- Closes a service window, 29 x 22 mm, in the back wall of a robot's scanner slot.
- Datum: the robot's axis and the slot's mid-height; x to the side, y to the rear.
- The wall's visible face follows y = -141.7 + 0.5x. A laser beam sweeps along it, so nothing may stand proud.
- The recess for the cover runs from x = 145 to 209.7. It is 34.8 mm high at its tighter end.
- Two flat seats face forward, at x = 151, y = -59.9 and at x = 203.7, y = -33.6. Each has a pilot for a 2.9 mm tapping screw, driven straight from the front. Screw heads are 5.5 mm across and 2.4 mm high.
- The recess on the other side is its mirror image, and one part should serve both.
- Visible, indoors, rarely removed. 2,000 a year.

The wall slants by 27 degrees, but the screws come straight from the front. A plain plate would leave their heads tilted and in the beam's way. So the cover is a slanting plate with two rectangular pockets whose floors face forward.

Each pocket is 4.3 mm deep at the screw's axis. Even on its shallow side the 2.4 mm head stays about 0.5 mm below the surface. The floors are 2 mm thick with 3.4 mm holes, and they alone rest on the seats. The plate between them touches nothing, so it can't rock.

I mould it in ABS, with a plate of 2.5 mm and pocket walls of about 1.4 mm. The pockets are drafted along the pull. The plate is 34.2 mm high, 0.3 mm clear above and below at the tight end, and 0.5 mm clear at each end. Above and below mid-height it is alike, so it fits the other side when turned over.

The part in build123d (millimetres):

```python
"""Slot cover. The plate at the end of the slot's back wall; turned over, it fits the other side. It lies about the robot's axis."""

import math
from build123d import *

DRAFT = 1
VEE_TIP_Y, VEE_SLOPE = -141.7, 0.5  # the slot's back wall in plan: y = tip + slope * |x|
SLOT_COVER_X, SLOT_COVER_H, SLOT_COVER_T = (145, 209.7), 34.2, 2.5
POCKET_W, POCKET_H, POCKET_INSET, POCKET_DEPTH, POCKET_FLOOR = 7.5, 9, 6, 4.3, 2
CLEAR = {3: 3.4, 4: 4.5, 5: 5.5, 6: 6.6}  # ISO 273 clearance holes
UP = (0, 0, 1)
FRONT = (0, -1, 0)
LEFT = (1, 0, 0)


def facing(origin, way, x_dir=None):
    """A plane at origin that looks along way."""
    return Plane(origin, x_dir=x_dir or (UP if abs(way[0]) > 0.99 else LEFT), z_dir=way)


def vee_y(x):
    return VEE_TIP_Y + VEE_SLOPE * abs(x)


def outline(points, plane=Plane.XY):
    """A polygon on a plane, which faces the way that the plane does."""
    area = sum(a[0] * b[1] - a[1] * b[0] for a, b in zip(points, [*points[1:], points[0]]))
    return plane * Face(Wire.make_polygon(points if area > 0 else points[::-1]))


def holes(d, points, plane=Plane.XY, depth=600):
    """Round holes through the piece that is being built, square to plane."""
    with Locations(*[plane.location * Pos(u, v) for u, v in points]):
        Cylinder(d / 2, depth, mode=Mode.SUBTRACT)


POCKETS = [(x, vee_y(x) + POCKET_DEPTH) for x in (SLOT_COVER_X[0] + POCKET_INSET, SLOT_COVER_X[1] - POCKET_INSET)]  # x, y of the floor


def slot_cover_pocket(x, y):
    with BuildPart() as pocket:
        with BuildSketch(facing((x, y, 0), FRONT)):
            RectangleRounded(POCKET_W - 0.2, POCKET_H - 0.2, 0.6)
        extrude(amount=2 * POCKET_DEPTH, taper=-DRAFT)
    return pocket.part


x0, x1, back = SLOT_COVER_X[0] + 0.5, SLOT_COVER_X[1] - 0.5, SLOT_COVER_T * math.hypot(1, VEE_SLOPE)
with BuildPart() as cover:
    extrude(outline([(x0, vee_y(x0)), (x1, vee_y(x1)), (x1, vee_y(x1) + back), (x0, vee_y(x0) + back)]), amount=SLOT_COVER_H / 2, both=True)
    for x, y in POCKETS:
        with BuildPart():
            with BuildSketch(facing((x, y + POCKET_FLOOR, 0), FRONT)):
                RectangleRounded(POCKET_W + 2.6, POCKET_H + 2.6, 1.6)
            extrude(amount=3 * POCKET_DEPTH, taper=-DRAFT)
            split(bisect_by=facing((0, VEE_TIP_Y + back / 2, 0), (-VEE_SLOPE, 1, 0), UP))
        add(slot_cover_pocket(x, y), mode=Mode.SUBTRACT)
        holes(CLEAR[3], [(0, 0)], facing((x, y, 0), FRONT), 10)

result = cover.part
```
